To load a sample, the user stands a tube (8.5 x 45 to 17 x 100 mm) in this piece and slides it up round a fixed probe with one hand, ideally with under 15 N. From the midpoint between two 8 mm upright rods at ±20 and from the lower of two flanges 169 apart, in mm: the probe is 29 in front with its tip 124 up, and must end just above the tube's bottom; a 4 mm ball and its spring, backed by an M5 set screw, act on the right rod's grooves, 0.5 deep, at 11 and 130; and a sensor that sees only metal within 3 mm looks forward from 10 behind the rods, 158 up, when the tube is raised. Tubes of 8.5 and 12 stand in loose sleeves, 17.2 across and 14 long under a flange 22 across, which keep them upright in this piece. A wall stands 15 behind the rods and the instrument's skin 65 in front; saline spills, and 500 are made a year.

Acetal slides on steel without grease and ignores saline, so the piece is milled from it and needs no bushes.

It is 50 tall, which leaves 119 of travel, the distance between the grooves. Pushed at the nose tip, 53 out, its 48 mm of guide gives 2 x 0.28 x 53/48 = 0.62, where 1 would jam. If the detent takes 6 N, and the piece with its tube weighs 1.2 N, that makes 7.2/(1 - 0.62) = 19 N at the tip, 4 N over the aim, but 11 N at the cup. A detent of 4 N would bring the tip to 14 N, and still hold the weight.

The nose is only 22 high, so a 100 mm tube passes under the probe upright. Its 17.5 cup has a conical floor that centres round bottoms, and a 4 mm drain. The detent's screw runs in a brass insert. An M4 screw head, sunk flush in the back, gives the sensor its metal 1 mm away.

CAD program (FreeCAD, mm):

```python
"""Lifter. The detent's screw runs in a brass insert, and only backs the spring."""

import FreeCAD as App
import Part
from FreeCAD import Vector

LIFT_SENSOR = (0, 198)
LIFT_Z = 40
LIFT_H = 50
LIFT_TRAVEL = 119
LIFT_W = 56
LIFT_BACK = 9
LIFT_NOSE = 27
LIFT_STEP, NOSE_H, LIFT_END, LEAD_IN = 12, 22, 53, 1
ROD_D = 8
RODS = [(0, -20), (0, 20)]
DETENT_D = 4
DETENT_Z = NOSE_H / 2
CUP_X, CUP_D, CUP_DEPTH, CUP_WALL, CUP_DRAIN = 29, 17.5, 16, 26, 4
INSERT_D = 6
INSERT_L = 10
TARGET_D, TARGET_SUNK = 8, 4  # a screw's head, flush with the lifter's back, is the metal that its sensor sees
TARGET = Vector(-LIFT_BACK, LIFT_SENSOR[0], LIFT_SENSOR[1] - LIFT_Z - LIFT_TRAVEL)
THREAD_D, THREAD_PITCH, THREAD_DEPTH = 4, 0.7, 9.5
ROD_HOLE_D = ROD_D + 0.2

X = Vector(1, 0, 0)
Y = Vector(0, 1, 0)
Z = Vector(0, 0, 1)


def drill(d, depth):
    """A drill with its pointed end, down from the origin."""
    r = d / 2
    body = Part.makeCylinder(r, depth, Vector(0, 0, 0), -Z)
    point = Part.makeCone(r, 0, 0.6 * r, Vector(0, 0, -depth), -Z)
    return body.fuse(point)


lifter = Part.makeBox(LIFT_BACK + LIFT_NOSE, LIFT_W, LIFT_H, Vector(-LIFT_BACK, -LIFT_W / 2, 0))
lifter = lifter.makeFillet(3, [e for e in lifter.Edges if e.BoundBox.ZLength > LIFT_H - 1])

r = CUP_WALL / 2
sides = Part.makePolygon([
    Vector(LIFT_END - r, r, 0),
    Vector(0, r, 0),
    Vector(0, -r, 0),
    Vector(LIFT_END - r, -r, 0),
])
end = Part.Arc(Vector(LIFT_END - r, -r, 0), Vector(LIFT_END, 0, 0), Vector(LIFT_END - r, r, 0))
nose = Part.Face(Part.Wire(sides.Edges + [end.toShape()])).extrude(Z * LIFT_H)
lifter = lifter.fuse(nose).removeSplitter()
corners = [
    e
    for e in lifter.Edges
    if e.BoundBox.ZLength > LIFT_H - 1
    and abs(e.Vertexes[0].X - LIFT_NOSE) < 1
    and abs(e.Vertexes[0].Y) < CUP_WALL / 2 + 1
]
lifter = lifter.makeFillet(6.5, corners)

# a long guide behind a low cup
step = Part.makeBox(LIFT_END, 2 * LIFT_W, LIFT_H, Vector(LIFT_STEP, -LIFT_W, NOSE_H))
lifter = lifter.cut(step)

# rod holes, with a lead-in at both ends
r = ROD_HOLE_D / 2
for x, y in RODS:
    lifter = lifter.cut(Part.makeCylinder(r, LIFT_H, Vector(x, y, 0)))
    lifter = lifter.cut(Part.makeCone(r + LEAD_IN, r, LEAD_IN, Vector(x, y, 0)))
    lifter = lifter.cut(Part.makeCone(r, r + LEAD_IN, LEAD_IN, Vector(x, y, LIFT_H - LEAD_IN)))

# cup and its drain
for d, depth in ((CUP_D, CUP_DEPTH), (CUP_DRAIN, NOSE_H + 1)):
    lifter = lifter.cut(drill(d, depth).translated(Vector(CUP_X, 0, NOSE_H)))

# detent, from the nose into the rod's hole
for d, depth in ((INSERT_D, INSERT_L + 2), (DETENT_D + 0.2, LIFT_NOSE + 1)):
    tool = drill(d, depth).rotated(Vector(0, 0, 0), Y, 90)
    lifter = lifter.cut(tool.translated(Vector(LIFT_NOSE + 1, RODS[1][1], DETENT_Z)))

# target screw: sunk head, thread and core
head = Part.makeCylinder(TARGET_D / 2, TARGET_SUNK, TARGET, X)
thread = Part.makeCylinder(THREAD_D / 2, TARGET_SUNK + THREAD_DEPTH, TARGET, X)
core = (
    drill(THREAD_D - THREAD_PITCH, TARGET_SUNK + THREAD_DEPTH + 3 * THREAD_PITCH)
    .rotated(Vector(0, 0, 0), Y, -90)
    .translated(TARGET)
)
lifter = lifter.cut(head).cut(thread).cut(core)

result = lifter.removeSplitter()
Part.show(result)
```
